This housing joins a small gearmotor to the rotor of a liquid valve. Datum: the mounting block's face, on the valve's axis; heights run away from the block.

1. Block: M3 threads at (13.2, 13.2) and (-13.2, -13.2), and a pocket 16 mm wide and 6.2 deep.
2. Gearmotor: 21.5 long behind its mounting face; plate 19 x 10; two M2 threads at (0, 7.5) and (0, -7.5); pilot 8 x 1. Its leads leave to the left, near the block.
3. Shaft bearing: 8 x 2.5, directly on the pilot.
4. Disc springs, 10 mm wide, stand at height 19 and push with 57 N.
5. Stator ring: 29.94 mm, seated at height 22. M2.5 screws at radius 12.5, at 60, 180 and 300 degrees; M1.6 at 30 and 210.
6. Index switch: M2 at radius 18.4, 135 degrees, on a face at height 23.
7. Room: 21 mm either side of the axis, but only 19.5 on the left where the leads' grommet stands out of the wall.
8. Splashes of saline, alkali and hypochlorite. 200 a year.

Everything here has to share one axis, so I put all the seats in one milled block of aluminium, 34 mm square and 23 high, black anodised against splashes of saline. Alkali and hypochlorite eat through that film, and water to rinse them off would run into the motor, so in aluminium the block misses point 8. It must be milled from stainless steel 316 instead, to the same sizes and left bare.

From below, a 20.4 mm pocket takes the gearmotor up to a web at height 15.5, so the end of its can stays 0.2 mm clear of the pocket's floor in the block. One 8 mm bore through the web centres both the motor's pilot and the shaft's bearing, so they can't disagree. The web is 3.5 mm thick, and the springs stand on it outside that bore.

From above, a recess 30 mm wide and 1 deep centres the stator ring within 0.03 mm. Its threads go into the solid metal outside the pocket.

The square's corners hold what the round parts leave free: two long M3 screws, with their heads sunk 4 mm, and the switch's thread. A notch 5 mm wide and 5 high at the foot lets the leads out to the left.

CAD program (build123d, mm):

```python
"""Valve housing."""

import math
from build123d import *

PITCH = {1.6: 0.35, 2: 0.4, 2.5: 0.45, 3: 0.5, 4: 0.7, 5: 0.8, 6: 1}
CLEAR = {1.6: 1.8, 2: 2.4, 2.5: 2.9, 3: 3.4, 4: 4.5}
M2_TAP = 5
HOUSING_S, HOUSING_L, HOUSING_R, HOUSING_SCREW, HOUSING_CBORE, HOUSING_TAP = 34, 23, 2, 13.2, (5.8, 4), 6
GEARMOTOR_FACE = 15.5
GEARMOTOR_ROOM = 20.4
GEARMOTOR_PILOT = (8, 1)
GEARMOTOR_SCREW_R = 7.5
LEAD_NOTCH = 5
WEB_Z = 22
SPRING_WELL = 20
DISC_Z = 19
HEAD_D = 30
HEAD_SCREW_R = 12.5
HEAD_SCREW_ANGLES = (60, 180, 300)
RING_SCREW_ANGLES = (30, 210)
RING_TAP = 5
INDEX_ANGLE = 135
INDEX_SCREW_R = 18.4
DOWN = Rot(180, 0, 0)


def either(middle, pitch):
    return middle - pitch / 2, middle + pitch / 2


def polar(radius, angle):
    return radius * math.cos(math.radians(angle)), radius * math.sin(math.radians(angle))


class Span(BaseSketchObject):
    """A rectangle between two pairs of limits."""

    def __init__(self, u0, u1, v0, v1, radius=0, mode=Mode.ADD):
        (u0, u1), (v0, v1) = sorted((u0, u1)), sorted((v0, v1))
        face = Face(Wire.make_polygon([(u0, v0), (u1, v0), (u1, v1), (u0, v1)]))
        super().__init__(face.fillet_2d(radius, face.vertices()) if radius else face, mode=mode)


class Turned(BasePartObject):
    """A profile of (diameter, z) corners, turned about z."""

    def __init__(self, *corners, mode=Mode.ADD):
        super().__init__(Solid.revolve(Face(Wire.make_polygon([(d / 2, 0, z) for d, z in corners])), 360, Axis.Z), mode=mode)


class Tapped(Turned):
    """A tapped hole down -z, and the tap drill's hole beyond it."""

    def __init__(self, size, depth, drilled=None):
        core, drilled = size - PITCH[size], drilled or depth + 2 * PITCH[size]
        super().__init__((0, 0), (size, 0), (size, -depth), (core, -depth), (core, -drilled), (0, -drilled), mode=Mode.SUBTRACT)


HOUSING_SCREWS = [(HOUSING_SCREW, HOUSING_SCREW), (-HOUSING_SCREW, -HOUSING_SCREW)]
HEAD_SCREWS = [polar(HEAD_SCREW_R, angle) for angle in HEAD_SCREW_ANGLES]
RING_SCREWS = [polar(HEAD_SCREW_R, angle) for angle in RING_SCREW_ANGLES]

with BuildPart() as housing:
    with BuildSketch():
        RectangleRounded(HOUSING_S, HOUSING_S, HOUSING_R)
    extrude(amount=HOUSING_L)
    with Locations(DOWN):  # the gearmotor, and one seat for its pilot and the shaft's MR85 bearing
        CounterBoreHole(GEARMOTOR_PILOT[0] / 2, GEARMOTOR_ROOM / 2, GEARMOTOR_FACE)
    with BuildSketch():  # way out for the motor's leads
        Span(-HOUSING_S / 2, 0, *either(0, LEAD_NOTCH))
    extrude(amount=LEAD_NOTCH, mode=Mode.SUBTRACT)
    with Locations((0, 0, HOUSING_L)):
        Hole(HEAD_D / 2, HOUSING_L - WEB_Z)  # centres the stator ring
        with Locations(*HOUSING_SCREWS):
            CounterBoreHole(CLEAR[3] / 2, HOUSING_CBORE[0] / 2, HOUSING_CBORE[1])
        with Locations(polar(INDEX_SCREW_R, INDEX_ANGLE)):
            Tapped(2, M2_TAP)
    with Locations((0, 0, WEB_Z)):
        Hole(SPRING_WELL / 2, WEB_Z - DISC_Z)
        with GridLocations(0, 2 * GEARMOTOR_SCREW_R, 1, 2):
            Hole(CLEAR[2] / 2)
        with Locations(*HEAD_SCREWS):
            Tapped(2.5, HOUSING_TAP)
        with Locations(*RING_SCREWS):
            Tapped(1.6, RING_TAP)

result = housing.part
```
